A hydraulic oil tank is welded from two bent sheets. The first forms floor, inner wall and top. It is 344 mm wide, 342 high and 213 deep, from the inner wall's outer face to the open rear edges. You design the second, which closes both sides and the outer wall. The first sheet's rear corners will be cut to suit your bends.

A sight glass goes in the left side, seen from the inner wall. Its weld-in boss has a 40 mm spigot. The centre is 106 mm behind the inner wall's outer face and 266 mm above the floor's underside.

The tank breathes freely, so the walls hold only the oil's weight, but the carrier has no springs: count five times that. It must stay oil-tight, and the outer wall is exposed to knocks. Fifty a year.

Three walls from one sheet need two bends and leave no weld on the exposed corners. At fifty a year that means laser-cut S235, bent on a press brake.

The sheet is 3 mm. Oil 336 mm deep presses with about 3 kPa, which stresses the outer wall with 0.287 x 0.003 x 336² / 3² = 11 MPa, or 54 MPa with jolts. The thickness also takes knocks and welds without burning through.

Outside it measures 350 x 220 x 350. The other sheet slides in between the sides and ends 4 mm short of the shell's edges at top, bottom and front. That step holds a fillet weld, made from outside.

The bends have a 12 mm inside radius. The glass has a 40.4 mm hole for its spigot. The four free corners are rounded 2 mm, and the cut edges chamfered 0.3 mm by hand.

CAD program (CadQuery, mm):

```python
"""Tank shell. Both sides and the outer wall. The tank's origin is the middle of its lower front edge."""

import cadquery as cq

EDGE_BREAK = 0.3  # chamfer on cut edges that a hand meets
TANK_W = 350
TANK_D = 220
TANK_H = 350
TANK_T = 3
TANK_R = 12
TANK_CORNER = 2
BOSS_HOLE = 40.4
GLASS_AT = (110, 270)

inside = (
    cq.Workplane("XY")
    .box(TANK_W - 2 * TANK_T, TANK_D - TANK_T, TANK_H, centered=(True, False, False))
    .edges("|Z and >Y")
    .fillet(TANK_R)
)
glass_hole = (
    cq.Workplane("YZ", origin=(-TANK_W / 2, 0, 0))
    .center(*GLASS_AT)
    .circle(BOSS_HOLE / 2)
    .extrude(TANK_T)
)

result = (
    cq.Workplane("XY")
    .box(TANK_W, TANK_D, TANK_H, centered=(True, False, False))
    .edges("|Z and >Y")
    .fillet(TANK_R + TANK_T)
    .cut(inside)
    .edges("|X and <Y")
    .fillet(TANK_CORNER)
    .edges("|Z and <Y")
    .chamfer(EDGE_BREAK)  # it runs on round the whole cut outline
    .cut(glass_hole)
)
```
